At a robot's shoulder a servo motor sticks out of the open end of a round barrel. It needs a housing against dust, oil mist and knocks, which a fitter can take off to change the motor.

Datum: the barrel's end face and its axis.
- The face is a ring, 145 mm outside and 132 mm inside, with four inward lugs. Each lug has an M6 thread, 11 mm deep, on a 122 mm circle at 0°, 90°, 180° and 270°.
- A flat rubber gasket, 0.8 mm thick when squeezed, lies on the face.
- The motor is 80 mm square, 106 mm across its rounded corners, and ends 99 mm beyond the face. Its plugs reach 51 mm from the axis.
- Nothing limits the length outward.
- It carries no load but its own weight and a person leaning on it.
- Yearly need: 300. It is in plain view.

This is a deep round cup, seen by everyone and loaded by nothing much. At 300 a year a sand casting over one core suits it, in A356 as cast, tumbled and painted. Only the rim, the screw seats and the holes are machined.

The wall and the end are 4 mm thick, with 1° of draft to leave the mould. The rim is 146 mm across, so it covers the 145 mm barrel. The cup is 149 mm long, which leaves about 47 mm behind the motor, and its outer edge is rounded to 10 mm.

The screws enter from the closed end and run inside the wall, so the outside needs no flange. Their heads sit in notches 22 mm wide and 18 mm deep. That is 14 mm deeper than the end wall is thick, so a pad behind each notch leaves 6 mm of metal under the head. The holes are 6.6 mm on the 122 mm circle.

The part in build123d (millimetres):

```python
"""Shoulder cover. Z is the barrel's axis and points outward; the rim, which lies on the gasket, is at z = 45."""

import math
from functools import cache
from typing import NamedTuple
from build123d import *

UP = (0, 0, 1)
PITCH = {3: 0.5, 4: 0.7, 5: 0.8, 6: 1, 8: 1.25, 10: 1.5, 12: 1.75, 32: 1.5}
CLEAR = {3: 3.4, 4: 4.5, 5: 5.5, 6: 6.6, 8: 9, 10: 11, 12: 14}
DRILL_POINT = 140


class Holes(NamedTuple):
    """Like holes in one face. kind: through, flat (bottom), seat (H7, with a lead-in), groove (for an O-ring of that bore),
    tap, tap through, tap port (drilled through and tapped at its mouth), ream, ream through."""
    at: list
    out: tuple
    d: float
    depth: float
    kind: str = "through"


def polar(radius, angle):
    return radius * math.cos(math.radians(angle)), radius * math.sin(math.radians(angle))


def ring(circle, count, start=0, centre=(0, 0)):
    spots = [polar(circle / 2, start + 360 * k / count) for k in range(count)]
    return [(centre[0] + a, centre[1] + b) for a, b in spots]


def on_z(z, spots=((0, 0),)):
    return [(x, y, z) for x, y in spots]


STOCK, DRAFT, LEAD = 2.5, 1.2, 0.5  # machining stock, draft and lead-in chamfer
RING_GROOVE = 5.4
PORT_THREAD = 10  # a grease port takes a flush plug, or a nipple in its place
BARREL_R = 72.5
BARREL_FAR = 45
COVER_SCREWS, COVER_END, COVER_NOTCH, COVER_WALL = ring(122, 4), 194, 18, 4
COVER_HOLES = Holes(on_z(COVER_END - COVER_NOTCH, COVER_SCREWS), UP, CLEAR[6], 8)
COVER_NOTCHES = Holes(on_z(COVER_END, ring(132, 4)), UP, 22, COVER_NOTCH, "flat")


def outline(corners):
    """A polygon; a third number rounds that corner."""
    area = sum(a[0] * b[1] - b[0] * a[1] for a, b in zip(corners, corners[1:] + corners[:1]))
    with BuildSketch() as sketch:
        Polygon(*[c[:2] for c in corners[::1 if area > 0 else -1]], align=None)
        for x, y, radius in (c for c in corners if len(c) == 3 and c[2]):
            fillet(sketch.vertices().sort_by_distance((x, y, 0))[0], radius)
    return sketch.sketch


def oblong(x0, x1, y0, y1, radius=0):
    return outline([(x0, y0, radius), (x1, y0, radius), (x1, y1, radius), (x0, y1, radius)])


def discs(radius, spots=((0, 0),)):
    with BuildSketch() as sketch:
        with Locations(*spots):
            Circle(radius)
    return sketch.sketch


def along_z(sketch, z0, z1, mode=Mode.ADD):
    extrude(Plane.XY.offset(z0) * sketch, z1 - z0, dir=UP, mode=mode)


def drafted(sketch, height, draft=DRAFT, edge=0):
    """A block that narrows upward, with its top edge rounded."""
    with BuildPart() as block:
        extrude(sketch.face(), height, dir=UP, taper=draft)
        if edge:
            fillet(block.faces().filter_by(Axis.Z).sort_by(Axis.Z)[-1].edges(), edge)
    return block.part


def drilled_depth(holes):
    """How deep the drill's full diameter goes in a blind thread, a port or a reamed hole."""
    return holes.depth + (3 * PITCH[holes.d] if holes.kind == "tap" else 0.8 * (holes.kind == "ream"))


def drill_size(holes):
    if holes.kind.startswith("tap"):
        return round(holes.d - PITCH[holes.d] + 0.001, 1)
    return round(holes.d - 0.2, 1) if holes.kind.startswith("ream") else holes.d


def sink(*groups):
    """Cuts groups of holes into the piece that is being built."""
    tools = []
    for holes in groups:
        r, above = holes.d / 2, 0.3 if holes.kind.startswith("tap") else 0
        section = [(0, above), (r, above), (r, -holes.depth), (0, -holes.depth)]
        if holes.kind == "seat":
            section[1:2] = [(r + LEAD, 0), (r, -LEAD)]
        if holes.kind == "groove":
            section = [(r, 0), (r + RING_GROOVE / 2, 0), (r + RING_GROOVE / 2, -holes.depth), (r, -holes.depth)]
        if holes.kind == "tap port":
            section[2] = (r, -PORT_THREAD)
        if holes.kind in ("tap", "tap port", "ream"):
            core, floor = drill_size(holes) / 2, -drilled_depth(holes)
            section[3:] = [(core, section[2][1]), (core, floor), (0, floor - core / math.tan(math.radians(DRILL_POINT / 2)))]
        tool = Solid.revolve((Plane.XZ * outline(section)).face(), 360, Axis.Z)
        tools.append([Plane(point, z_dir=holes.out) * tool for point in holes.at])
    for group in tools:
        add(group, mode=Mode.SUBTRACT)


@cache
def shoulder_cover_body():
    notch = drafted(discs(COVER_NOTCHES.d / 2 - 1.5), COVER_NOTCH - 2, 1.5).mirror(Plane.XY)
    with BuildPart() as body:
        add(Pos(0, 0, BARREL_FAR - STOCK) * drafted(discs(BARREL_R + 0.5), COVER_END - BARREL_FAR + STOCK, 1, 10))
        add([Pos(*at) * notch for at in COVER_NOTCHES.at], mode=Mode.SUBTRACT)
    return body.part


@cache
def shoulder_cover_room():
    with BuildPart() as room:
        add(Pos(0, 0, BARREL_FAR - 5) * drafted(discs(BARREL_R + 0.5 - COVER_WALL), COVER_END - COVER_WALL - BARREL_FAR + 5, 1, 6))
        for angle in range(0, 360, 90):  # a pad behind each screw notch
            along_z(Rot(0, 0, angle) * oblong(51, 96, -15, 15, 14.5), COVER_END - COVER_NOTCH - 6, COVER_END, Mode.SUBTRACT)
    return room.part


with BuildPart() as part:
    add(shoulder_cover_body())
    add(shoulder_cover_room(), mode=Mode.SUBTRACT)
    split(bisect_by=Plane.XY.offset(BARREL_FAR))
    sink(COVER_NOTCHES, COVER_HOLES)

result = part.part
```
